- Hollow input shaft of a robot joint: takes the motor's torque, about 2 Nm, to a strain wave gear at 3,030 rpm.
- Datum: front face of the front bearing; plus toward the motor.
- Bearings 6805, 25 mm bore: 0 to 7 and 28 to 35 mm.
- The gear's cam, 26 mm bore: 7.5 to 16.5 mm, pushed on from the front.
- Seals for a 25 mm shaft: -5.5 to -1.5 and 35.3 to 39.3 mm.
- Rotor hub, 24 mm bore, pressed on from the rear: 41.5 to 63.5 mm, where a rib in it meets the shaft's end.
- A cable tube, 17 mm outside, runs through the middle, turns at 30 rpm at most, and must not touch.
- A spring loads the bearings with 170 N along the axis.
- Grease between the seals.
- 12,000 a year.

Seal lips running at 3,030 rpm would groove soft steel, so the shaft is 42CrMo4, turned from tube, hardened and ground. Strength doesn't decide: at the 2 mm wall under the hub, 2 Nm gives under 2 MPa.

The 20 mm bore leaves 1.5 mm round the cable tube.

The diameters step so that each part passes the others' seats. The seals' tracks are 0.06 mm smaller than the bearing seats, so the bearings slide over them without a mark. Cones of 25° lead the seals' lips on.

The cam's seat is 26.04 mm, for a press fit, and ends at a 27.5 mm collar. The collar stops the cam on one side and the rear bearing on the other, so it also carries the 170 N. The hub's seat is 24.03 mm, also for a press fit. The shaft is 69 mm long.

CAD program (CadQuery, mm):

```python
"""Large motor shaft. Z points toward the motor, and the brief's datum, the front face of the front bearing, lies at z = -60.5."""

import cadquery as cq

LEAD_IN, EDGE = 0.5, 0.3
PRESS, BEARING_PRESS, SLIP = 0.02, 0.006, 0.025  # on the radius
HUB_PRESS = 0.015  # on the radius: H6/s6, which is still tight at 90 C, set with retaining compound
SPRING_GAP = 1.2
SHAFT_STEP, SEAL_LEAD = 0.5, 1  # cones of 25 degrees lead the seals' lips onto the shaft

# size 25 strain wave gear with its crossed roller bearing
z_gear, gear_length, cam_h = -58, 34, 9
# shaft, 6805 bearings and seals
pilot_h, plate_t, shaft_r, bearing_w, seal_w = 4.5, 4, 12.5, 7, 4
shaft_bore_r = 10
# motor, brake and wire ways
stack, winding = 16, 6

# the heights that follow from stacking the joint's parts
z_back = z_gear + gear_length
z_seat = z_back + plate_t
z_front_bearing = z_gear + pilot_h - bearing_w
z_front_seal = z_front_bearing - SPRING_GAP - EDGE - seal_w
z_cam = z_gear + pilot_h + 0.5
z_rear_seal = z_seat - 1.2 - seal_w
z_rear_bearing = z_rear_seal - EDGE - bearing_w
z_stator = z_seat + 1
z_stack = z_stator + winding
z_shoulder = z_stack + stack


def motor_shaft_section():
    """The seals' tracks lie just under the bearings' seats, so that the bearings pass them without a mark."""
    bore, journal, cam, collar_r = shaft_bore_r, shaft_r + BEARING_PRESS, shaft_r + SHAFT_STEP + PRESS, shaft_r + 1.25
    track, hub = shaft_r - SLIP, shaft_r - SHAFT_STEP + HUB_PRESS
    shoulder, rear = z_front_bearing + bearing_w, z_rear_bearing + bearing_w
    corners = [
        (bore, z_front_seal + EDGE), (bore + EDGE, z_front_seal),
        (hub, z_front_seal), (track, z_front_seal + SEAL_LEAD),
        (track, z_front_bearing - LEAD_IN), (journal, z_front_bearing), (journal, shoulder),
        (cam, shoulder), (cam, z_cam + cam_h),
        (collar_r, z_cam + cam_h), (collar_r, z_rear_bearing),
        (journal, z_rear_bearing), (journal, rear),
        (track, rear + LEAD_IN), (track, z_stator - SEAL_LEAD),
        (hub, z_stator), (hub, z_shoulder - SEAL_LEAD), (hub - EDGE, z_shoulder),
        (bore + EDGE, z_shoulder), (bore, z_shoulder - EDGE),
    ]
    return cq.Workplane("XZ").polyline(corners).close()


result = motor_shaft_section().revolve(360, (0, 0, 0), (0, 1, 0))
```
